This part ties an air clamp together: two cylinders push a plastic moulding against a nest, and the part carries the thrust between them. It lifts off a flat grid plate and must weigh under 1 kg. Build rate: 5 a year.

From the centre of its top face, x along the rods, in mm:
- Thrust: 752 N in all, 22.2 above the face, pushing the nest to -x and the cylinder brackets to +x.
- Moulding's legs: 2 below the face, x = -61 to -50, and up to 10 further to +x while loading.
- Nest: M5 screws from below at (-77.2, ±24); 6 mm dowels at (-90.2, -14) and (-90.2, 20).
- Bracket screws, M5: (12.3, ±5), (12.3, ±40), (130.7, ±42.15), (146, ±42.15), (131.7, 0).
- Grid plate: 6 mm pins at (-98.9, 1) and (104.3, 1); M6 screws at (-73.5, 1) and (28.1, 1).
- End clamps press on the top face from x = ±141.5 outward and need at least 10 of plate there.

The legs hang below the top face, so a channel crosses the plate from x = -65 to -32.7, 4 mm deep. That leaves 2 mm under the legs and room to load the moulding short.

The channel's floor is the weak section. With 9 mm of plate it is 5 mm thick, and it bends under 752 N x 28.7 mm: over 101.6 x 5² / 6 that is 51 MPa, well inside 6061-T6. Screws through the M6 clearance holes on either side of the channel hold the plate flat. Aluminium keeps the 304.8 x 101.6 mm plate at 0.71 kg; steel would weigh 2.1 kg.

Everything is milled and drilled from stock. Bracket holes are tapped M5 right through. Pin and dowel holes are reamed 0.03 mm under 6 mm for a press fit. The nest's screw holes are countersunk from below, with heads 1 mm under the surface, so the plate sits flat on the grid.

CAD program (CadQuery, mm):

```python
"""Base plate, drawn from the centre of its underside: the top face, from which the brief measures, is at z = 9."""

import cadquery as cq

INCH = 25.4
EDGE_BREAK = 0.3
M5 = (5, 0.8, 4.2)
M5_CLEAR, M6_CLEAR = 5.5, 6.6
MOUTH = 0.4  # a tapped mouth is countersunk this much beyond the thread, a side
DOWEL_D = 6
DOWEL_PRESS_D = DOWEL_D - 0.03
TOOLING_X, TOOLING_Y = -10, 1
GRID, GRID_COLUMNS, GRID_ROWS = INCH, 20, 7
BASE_L, BASE_W, BASE_T = 12 * INCH, 4 * INCH, 9
CHANNEL_RIGHT, CHANNEL_DEPTH = -32.7, 4
CHANNEL_LEFT = -65
HOLD_DOWN_COLUMNS = (7, 11)  # tapped holes of the grid's middle row: one screw through the nest, one behind the foot brackets
LOCATOR_COLUMNS = (6, 14)  # reamed holes of that row: a round pin under the nest and a diamond pin between the cylinders
NEST_X = -102.2
FLOOR_T = BASE_T - CHANNEL_DEPTH
NEST_SCREWS = [(25, -24), (25, 24)]
NEST_DOWELS = [(12, -14), (12, 20)]  # unevenly set, so that the nest goes on one way only
SUNK_HEAD_D, SUNK_BELOW = 11.2, 1  # for ISO 10642 M5
AXIS_Y = 22.5
BODY_L = 123
TANG_W = 9.5
PIN_AT = 8.7
PIN_X = BODY_L + PIN_AT
FOOT_SCREW_X, FOOT_SCREW_Y = 12.3, 17.5
CHEEK_GAP = TANG_W / 2 + 0.4
PIVOT_SCREW_Y = 14.5
PIVOT_SCREW_X = (-1, 14.3)


def grid_point(column, row):
    return (column - (GRID_COLUMNS - 1) / 2) * GRID, (row - (GRID_ROWS - 1) / 2) * GRID


FOOT_SCREWS = [(FOOT_SCREW_X, side * AXIS_Y + way * FOOT_SCREW_Y) for side in (-1, 1) for way in (-1, 1)]
PIVOT_SCREWS = [(PIN_X + x, side * (AXIS_Y + CHEEK_GAP + PIVOT_SCREW_Y)) for side in (-1, 1) for x in PIVOT_SCREW_X]
BRACKET_SCREWS = FOOT_SCREWS + PIVOT_SCREWS + [(PIN_X, 0)]
BASE_NEST_SCREWS, BASE_DOWELS = ([(NEST_X + x, y) for x, y in holes] for holes in (NEST_SCREWS, NEST_DOWELS))
HOLD_DOWNS, LOCATORS = ([(TOOLING_X + grid_point(column, 0)[0], TOOLING_Y) for column in columns] for columns in (HOLD_DOWN_COLUMNS, LOCATOR_COLUMNS))

top = cq.Workplane("XY", origin=(0, 0, BASE_T))
underside = cq.Workplane(cq.Plane(origin=(0, 0, 0), xDir=(1, 0, 0), normal=(0, 0, -1)))  # its y runs along -Y

channel = (
    cq.Workplane("XY", origin=((CHANNEL_LEFT + CHANNEL_RIGHT) / 2, 0, FLOOR_T))
    .box(CHANNEL_RIGHT - CHANNEL_LEFT, BASE_W, CHANNEL_DEPTH, centered=(True, True, False))
)

plate = (
    cq.Workplane("XY")
    .box(BASE_L, BASE_W, BASE_T, centered=(True, True, False))
    .edges("#Z")
    .chamfer(EDGE_BREAK)
    .cut(channel)
    .copyWorkplane(top)
    .pushPoints(BRACKET_SCREWS)
    .cskHole(M5[0], M5[0] + 2 * MOUTH, 90)
    .copyWorkplane(top)
    .pushPoints(BASE_DOWELS)
    .cskHole(DOWEL_PRESS_D, DOWEL_PRESS_D + 2 * MOUTH, 90)
    .copyWorkplane(top)
    .pushPoints(HOLD_DOWNS)
    .hole(M6_CLEAR)
    .copyWorkplane(underside)
    .pushPoints([(x, -y) for x, y in LOCATORS])
    .cskHole(DOWEL_PRESS_D, DOWEL_PRESS_D + 2 * MOUTH, 90)
    .copyWorkplane(underside)
    .pushPoints([(x, -y) for x, y in BASE_NEST_SCREWS])
    .cskHole(M5_CLEAR, SUNK_HEAD_D + 2 * SUNK_BELOW, 90)
)

result = plate
```
